When a conveyor shelf is lowered between two uprights, a 1 mm gap stays open at each end and must be filled at four places before the M5 bolts are tightened; with two shelves a robot, that makes 1,200 fillers a year. At each place two started bolts stand one above the other, 20 mm apart, in either of two hole rows that lie 7.5 and 18.5 mm from the inner edge of the upright's 35 mm wide face. Forty millimetres below the upper bolt is the 8.5 mm head of a screw that bears the shelf's weight, and the shelf's hanger reaches at least 56 mm above that bolt. The filler only takes the bolts' clamping force.

The bolts are already in place, so the filler has to go in round them from above. A fork does that: slots 5.5 mm wide, open at the bottom, slide over both bolts until the upper one stops it.

It has two slots, 11 mm apart, one for each hole row. The same piece therefore fits whichever row the shelf's height uses, and either side of the upright. At 26 mm wide it starts level with the face's inner edge.

The prongs end 28 mm below the upper bolt, past the lower one and nearly 8 mm above the screw head. The body reaches 56 mm up, as far as the hanger surely does, and spreads the clamping force.

It is laser cut from 1 mm 5052-H32 sheet, whose thickness is the gap, and is left bare.

The part in CadQuery (millimetres):

```python
"""Hanger shim. Drops over a hanger's started bolts and fills the play in which the shelf was lowered."""

import cadquery as cq

BOTH = (-1, 1)
CLEAR = {3: 3.4, 4: 4.5, 5: 5.5, 6: 6.6, 8: 9}
ROW_Y = (53.5, 42.5)
SHIM_T = 1
RAIL_H = 45
TRAY_T = 1
RAIL_TOP = TRAY_T + RAIL_H
HANGER_BOLT_Z = (-10, -15)
HANGER_BOLT_PITCH = 20

tail, half = -HANGER_BOLT_PITCH - 8, (ROW_Y[0] - ROW_Y[1]) / 2

slots = (
    cq.Workplane("XY", origin=(0, tail, 0))
    .pushPoints([(s * half, 0) for s in BOTH])
    .slot2D(-2 * tail + CLEAR[5], CLEAR[5], 90)
    .extrude(SHIM_T)
)
shim = (
    cq.Workplane("XY", origin=(0, tail, 0))
    .box(26, RAIL_TOP - HANGER_BOLT_Z[0] - tail, SHIM_T, centered=(True, False, False))
    .edges("|Z")
    .fillet(2)
    .cut(slots)
)

result = shim
```
